Four push buttons, one of them the emergency stop, need a housing on the side of a machine cabinet. The operator presses them from above, so the top face lies level with the cabinet's deck.

Measure x along the cabinet from the housing's middle, to the left as you face the wall, y up from a line 45 mm below the deck, and z out from the cabinet's wall. The buttons stand at x −54, −14, 26 and 66, z 36; the last is the emergency stop. Each has a 16 mm thread, reaches 32 mm below the top face and takes a nut 24 mm across flats.

A bracket is already on the wall. Its two upright cheeks are 191.8 mm apart over their outsides, with M4 threads at y ±25, z 14. The wires come out of the wall between them. Indoor use; 120 a year.

One folded pan does it: DC01, cut by laser, bent up on four sides and powder coated. It is of 2 mm sheet, 197 mm long, 90 mm high and 67 mm deep, and its open side faces the cabinet, where the wires arrive.

The length follows from the bracket. Inside, the pan measures 193 mm, which leaves 0.6 mm on each side of the cheeks. With 0.1 mm it wouldn't surely go over them: the powder takes 0.06 to 0.1 mm of the gap, and folding scatters by some 0.3 mm. The screws draw the ends in over what is left. Two 4.5 mm holes in each end meet the cheeks' threads, and the box comes off sideways with its buttons in place.

The four 16.2 mm holes are in the top wall, 31 mm from the outer face. Only the fold there backs the wall up against a palm on the emergency stop, and that sets the sheet's thickness: 200 N, 27 mm from the bend and spread over some 67 mm of it, give about 120 MPa in 2 mm sheet, and DC01 may yield from 140. In 1.5 mm sheet it would be about 220 MPa. Below the buttons there are 56 mm left for bending the wires. The corners stay unwelded.

The model, in CadQuery:

```python
"""Button box."""

import cadquery as cq

CLEAR = {4: 4.5}  # ISO 273, medium
SHEET = 2  # bears a palm on the emergency stop
BEND = 2 * SHEET

# BOX_Y and BUTTONS count along the cabinet the other way.
BOX_Y = -21
LONG, TALL, DEEP = 197, 90, 67
BUTTONS = (33, -7, -47, -87)
BUTTON_X = 36
SCREW = 14


def fold(wide, length, t, high):
    """Sheet on z = 0 whose sides at -x and +x are bent up to high, with an inner radius of one thickness."""
    bend = 2 * t
    inside = (
        cq.Workplane("XY", origin=(0, 0, t))
        .box(wide - 2 * t, length, high - t, centered=(True, True, False))
        .edges("|Y and <Z")
        .fillet(t)
    )
    return (
        cq.Workplane("XY")
        .box(wide, length, high, centered=(True, True, False))
        .edges("|Y and <Z")
        .fillet(bend)
        .cut(inside)
    )


def make_button_box():
    """x and y are the brief's. z = 0 is the outer face and z points to the cabinet, so the brief's z is 67 less this one."""
    ends = fold(LONG, TALL - 2 * BEND, SHEET, DEEP)
    sides = fold(TALL, LONG - 2 * BEND, SHEET, DEEP).rotate((0, 0, 0), (0, 0, 1), 90)
    buttons = (
        cq.Workplane("XZ", origin=(0, TALL / 2, DEEP - BUTTON_X))
        .pushPoints([(BOX_Y - y, 0) for y in BUTTONS])
        .circle(16.2 / 2)
        .extrude(SHEET)
    )
    box_screws = (
        cq.Workplane("YZ", origin=(0, 0, DEEP - SCREW))
        .pushPoints([(-25, 0), (25, 0)])
        .circle(CLEAR[4] / 2)
        .extrude(LONG / 2 + 1, both=True)
    )
    return ends.union(sides).cut(buttons).cut(box_screws)


result = make_button_box()
```
